Small gear for the output of a standard servo, the first step of a joint drive. Measure from the face of the servo's boss. The output has a 25-tooth spline, 5.9 mm over its tips and 5.4 mm at its roots, from 0.3 to 4.5 mm, with a 6 mm shaft shoulder at 0.3 mm. An M3 screw with a 6.9 mm flange clamps the gear against that shoulder.

It drives a hard-anodised aluminium wheel of 40 teeth, module 0.8, 20°, shift −0.3, lying from 0.7 to 4.7 mm, at 22.4 mm centres; the reduction is 2.5. The servo can sit 0.05 mm off in either direction in its seat, and nobody will adjust the mesh.

The servo stalls at 1.5 N m, and the drive reverses constantly. Greased, dry. 80 a year.

Sixteen teeth give the reduction. At 20° that few would be slightly undercut, so the teeth are shifted by +0.3, which also matches the wheel.

At stall the tooth force is 1.5/0.0064 = 234 N. On long strokes each pinion tooth works more often than a wheel tooth does, so the pinion is the piece to make in steel, 42CrMo4.

The servo's seat can bring the centres closer by 0.07 mm on the diagonal. That uses up 2 × 0.07 × tan 20° = 0.05 mm of backlash, so the teeth are cut 0.12 mm thin and the mesh cannot bind.

The gear is 4.4 mm long, from the shoulder to the wheel's outer face. It ends 0.2 mm past the spline, so that the screw clamps the gear and not the shaft's end. The bore is broached with 0.02 mm of play all round and has no countersink to lead the spline in. The 6 mm shoulder would sink 0.15 mm into one of 6.3 mm, so that the gear would bear on an edge instead of a face and end only 0.05 mm past the spline. One just wide enough for the spline's 5.9 mm tips would leave the shoulder at most 0.05 mm of flat, and a narrower one would not lead them in. With the bore's edge only deburred, the shoulder bears on the ends of the bore's teeth, which reach in to 5.44 mm, and the gear is felt onto the spline by hand. The teeth are hobbed with the blank held on that spline.

CAD program (CadQuery, mm):

```python
"""Servo pinion. z runs toward the servo from the gear's outer face, which lies 4.7 mm from the servo's boss."""

import math
import cadquery as cq

MODULE = 0.8
PINION_TEETH = 16
SHIFT = 0.3
PINION_BACKLASH = 0.12  # off each tooth, with room for the play of the servo in its seat
PINION_T = 4.4
SPLINE_PLAY = 0.02
SPLINE = (25, 2.95, 2.7)


def polar(r, angle):
    return r * math.cos(math.radians(angle)), r * math.sin(math.radians(angle))


def tip_radius(teeth, shift):
    return MODULE * (teeth / 2 + 1 + shift)


def toothed(teeth, shift, backlash):
    """Outline of a 20 degree involute spur gear with a tooth on +x."""
    pitch, tip = MODULE * teeth / 2, tip_radius(teeth, shift)
    base, root = pitch * math.cos(math.radians(20)), tip - 2.25 * MODULE
    involute = lambda r: math.sqrt((r / base) ** 2 - 1) - math.acos(base / r)
    thick = MODULE * (math.pi / 2 + 2 * shift * math.tan(math.radians(20))) - backlash
    half = lambda r: math.degrees(thick / 2 / pitch + involute(pitch) - involute(max(r, base)))
    low, step = max(base, root), 360 / teeth
    middle = low + 0.4 * (tip - low)
    outline = cq.Workplane("XY").moveTo(*polar(root, -half(root)))
    for k in range(teeth):
        flank = lambda r, side: polar(r, k * step + side * half(r))
        if low > root:
            outline = outline.lineTo(*flank(low, -1))
        outline = outline.threePointArc(flank(middle, -1), flank(tip, -1))
        outline = outline.threePointArc(polar(tip, k * step), flank(tip, 1))
        outline = outline.threePointArc(flank(middle, 1), flank(low, 1))
        if low > root:
            outline = outline.lineTo(*flank(root, 1))
        outline = outline.threePointArc(polar(root, (k + 0.5) * step), polar(root, (k + 1) * step - half(root)))
    return outline.close()


def spline_points(play=0):
    teeth, tip, root = SPLINE
    return [polar((root if k % 2 else tip) + play, 180 * k / teeth) for k in range(2 * teeth)]


pinion = toothed(PINION_TEETH, SHIFT, PINION_BACKLASH).extrude(PINION_T)
# no countersink: the servo's shoulder bears on the ends of the bore's teeth
bore = cq.Workplane("XY").polyline(spline_points(SPLINE_PLAY)).close().extrude(PINION_T)

result = pinion.cut(bore)
```
